Behind the tail's spar block, our drone's thin shells need a bulkhead that holds the block's rear end and ties both shells together. It stands with its rear face at x = 135 mm.

The body is constant there: 84 wide at its side edge (z 0), narrowing to a crown at z 26.5 and a keel at z -35. The shells are 1.1 mm thick. A joining strip runs behind each side edge, 4 mm above and below it, with its back 2.4 mm under the outer surface.

The block's end is 40 wide, from z -24 to -14.5. It has two tenons, 4 mm square and 3 long, at y ±18, and takes two 2.2 mm tapping screws at y ±12, all at z -19.5. A missed landing pushes the block forward with about 200 N, shared with a second frame ahead of it. Water inside must be able to run past. 150 a year; keep it light.

Everything here lies in one plane, so I laser-cut the frame from 3 mm aircraft plywood. It is light, glues well all round its edge and needs no tool. The thickness matches the tenons' length.

The outline leaves 0.18 mm for glue against the shells, and 0.15 mm more in the belly. Notches at the side edges carry the joining strips with 0.1 mm of play. Two slots, 4.2 mm square, take the tenons, and two 2.5 mm holes pass the screws, which draw the glued joint shut.

Nothing needs to pass through the middle, so a window 40 wide and 32.5 high takes out weight. It starts at z -14.5, level with the block's top, which leaves 19 mm of solid plywood below, where the load comes in. Its 4 mm corners leave about 4.3 mm at the narrowest place above. A notch of 1.5 mm radius at the keel lets water past.

The model, in CadQuery:

```python
"""Tail frame, drawn flat: x here is the aircraft's y, y is its z, and z runs forward from the rear face at the aircraft's x = 135."""

import cadquery as cq

BODY = (42, 0, 29.5, 17.5, 25, 19.5, 26.5, -35)
BELLY = ((0.82, 0.7), (0.75, 1.25))  # control points of the belly, as parts of its half width and depth
CROWN = 0.6  # the same for the crown
SKIN = 1.1
GLUE_LINE = 0.18
BOND = SKIN + GLUE_LINE  # depth under the outer face of all that is bonded to the skin
LINER = 2.4  # depth of the back of the seam strips and coamings
SEAM_LAP = 4  # a seam strip laps each shell so far
FRAME_T = 3
LIMBER, KEEL_PLAY, KEEL_PLAY_TOP = 1.5, 0.15, 10  # radius of a notch that lets water run past; more room for glue where the formed belly is thickest, up to so far under the side edge
FRAME_SILL = -14.5
NARROW_WINDOW = 20
WINDOW_TOP = 18
WINDOW_R = 4
TAB_PLAY = 0.1
JOINER_SCREW_Y, JOINER_SCREW_Z = 12, -19.5
TENON = 4
TENON_Y = 18
TAP_CLEAR = 2.5
FAR = 200  # reach of a cut that goes right through


def hull_plate(depth):
    """The fuselage's section at that depth under the outer face, as thick as the frame."""
    w, z, shoulder_w, shoulder_z, foot_w, foot_z, top, keel = BODY
    across, up = 1 - 1.15 * depth / w, 1 - depth / (top - z)
    w, down = w * across, z - keel - depth
    shoulder_w, shoulder_z = shoulder_w * across, z + (shoulder_z - z) * up
    foot_w, foot_z = foot_w * across, z + (foot_z - z) * up
    crown_w, crown_z = foot_w * CROWN, foot_z + (top - depth - foot_z) * 4 / 3
    belly = [(w * a, z - down * b) for a, b in BELLY]
    return (
        cq.Workplane("XY")
        .moveTo(w, z)
        .lineTo(shoulder_w, shoulder_z)
        .lineTo(foot_w, foot_z)
        .bezier([(crown_w, crown_z), (-crown_w, crown_z), (-foot_w, foot_z)], includeCurrent=True)
        .lineTo(-shoulder_w, shoulder_z)
        .lineTo(-w, z)
        .bezier([*((-y, h) for y, h in belly), *reversed(belly), (w, z)], includeCurrent=True)
        .close()
        .extrude(FRAME_T)
    )


side_edge, keel = BODY[1], BODY[-1] + BOND
outline = hull_plate(BOND)

# A frame's outline, notched to carry the seam strips at their height, and at the keel.
laps = (
    cq.Workplane("XY")
    .center(0, side_edge)
    .rect(FAR, 2 * (SEAM_LAP + TAB_PLAY))
    .extrude(FRAME_T)
    .cut(hull_plate(LINER + TAB_PLAY))
)
belly = (
    cq.Workplane("XY")
    .center(0, side_edge - KEEL_PLAY_TOP - FAR / 2)
    .rect(FAR, FAR)
    .extrude(FRAME_T)
    .cut(outline.translate((0, KEEL_PLAY, 0)))
)
limber = cq.Workplane("XY").center(0, keel).circle(LIMBER).extrude(FRAME_T)

window = (
    cq.Workplane("XY")
    .box(2 * NARROW_WINDOW, WINDOW_TOP - FRAME_SILL, FRAME_T, centered=(True, False, False))
    .edges("|Z")
    .fillet(WINDOW_R)
    .translate((0, FRAME_SILL, 0))
)
screws = (
    cq.Workplane("XY")
    .pushPoints([(JOINER_SCREW_Y, JOINER_SCREW_Z), (-JOINER_SCREW_Y, JOINER_SCREW_Z)])
    .circle(TAP_CLEAR / 2)
    .extrude(FRAME_T)
)
tenons = (
    cq.Workplane("XY")
    .pushPoints([(TENON_Y, JOINER_SCREW_Z), (-TENON_Y, JOINER_SCREW_Z)])
    .rect(TENON + 2 * TAB_PLAY, TENON + 2 * TAB_PLAY)
    .extrude(FRAME_T)
)

result = outline.cut(belly).cut(laps).cut(limber).cut(window).cut(screws).cut(tenons)
```
